A stator stack forms the outer wall of a motor. At each end, a set of four of these parts centres a casting on it. Positions are from the stack's axis.

- Outline, flush with the stack: 155 mm square, corners relieved to walls 51 mm from the axis, root radius 12 mm, edges 2.5 mm.
- Casting: four lugs on the diagonals, 141.88 mm across, 1.8 mm high. Its joint face is open at the pegs, which stand out of the stack at one end.
- End turns pass through, up to 61.8 mm radius.
- M5 tie screws at (±28.5, ±70.5) and (±70.5, ±28.5). Sleeves of 7 mm replace the clearance at (28.5, 70.5) and (-28.5, -70.5), and earth each part.
- Lead passage, 7 mm, at (38, 60) and its three quarter turns.
- Neighbouring sheets interlock by 3 mm pegs, 0.25 mm high, at (±42, ±69) and (±69, ±42).
- The stack carries 50 N m and is clamped with 48 kN.
- 80,000 a year.

The register could be turned into a finished stack, but that would smear the sheets together. I build it from stamped sheets instead, in 0.5 mm M400-50A. Four of them give a socket 2.0 mm deep for a 1.8 mm lug, so the faces meet before the lug touches bottom.

The bore is 142 mm, which leaves 0.12 mm of play on the lugs and ample room for the end turns. Between the bore and a tie screw's 5.5 mm hole 2.3 mm of steel remains, and 1.5 mm at the two sleeve holes. The lead passages lie on the bore's edge and open into it.

The sleeve holes are 7 mm, so that a sprung sleeve grips the cut edge and earths the sheet. Eight half-sheared pegs, 0.02 mm wider than their pits, press each sheet to the next.

CAD program (CadQuery, mm):

```python
"""End lamination. Four of these at each end of the stack are the register for the castings."""

import cadquery as cq

HALF = 77.5  # half the width of the square
NOTCH = 51  # axis to the walls of the corner reliefs
NOTCH_R = 12
EDGE_R = 2.5
TIE_A, TIE_B = 28.5, 70.5  # eight tie screws, two on each side
TIE_HOLE = 5.5
LEAD_WAY, LEAD_WAY_D = (38, 60), 7  # passage for the brake leads
DOWEL_D = 7
STACK_REGISTER = 142
SHEET = 0.5
INTERLOCK_AT, INTERLOCK_D, INTERLOCK_H, INTERLOCK_GRIP = (42, 69), 3, 0.25, 0.02  # eight half-sheared pegs a sheet, outside the yoke's flux


def quartered(x, y):
    return [(x, y), (-y, x), (-x, -y), (y, -x)]


TIES = quartered(TIE_A, TIE_B) + quartered(TIE_B, TIE_A)
DOWELS = [(TIE_A, TIE_B), (-TIE_A, -TIE_B)]
INTERLOCKS = quartered(*INTERLOCK_AT) + quartered(*INTERLOCK_AT[::-1])


def frame(thickness):
    """The square with relieved corners."""
    pitch = 2 * (HALF + NOTCH_R)
    size = 2 * (HALF + NOTCH_R - NOTCH)
    reliefs = (
        cq.Workplane("XY")
        .rarray(pitch, pitch, 2, 2)
        .rect(size, size)
        .extrude(thickness)
        .edges("|Z")
        .fillet(NOTCH_R)
    )
    return (
        cq.Workplane("XY")
        .rect(2 * HALF, 2 * HALF)
        .extrude(thickness)
        .cut(reliefs)
        .edges("|Z")
        .filter(lambda e: max(abs(e.Center().x), abs(e.Center().y)) > HALF - 0.01)
        .fillet(EDGE_R)
    )


sheet = (
    frame(SHEET)
    .faces(">Z")
    .workplane(origin=(0, 0, SHEET))
    .hole(STACK_REGISTER)
    .pushPoints(TIES)
    .hole(TIE_HOLE)
    .pushPoints(DOWELS)
    .hole(DOWEL_D)
    .pushPoints(quartered(*LEAD_WAY))
    .hole(LEAD_WAY_D)
    .pushPoints(INTERLOCKS)
    .circle((INTERLOCK_D + INTERLOCK_GRIP) / 2)
    .extrude(INTERLOCK_H)
)
recesses = cq.Workplane("XY").pushPoints(INTERLOCKS).circle(INTERLOCK_D / 2).extrude(INTERLOCK_H)

result = sheet.cut(recesses)
```
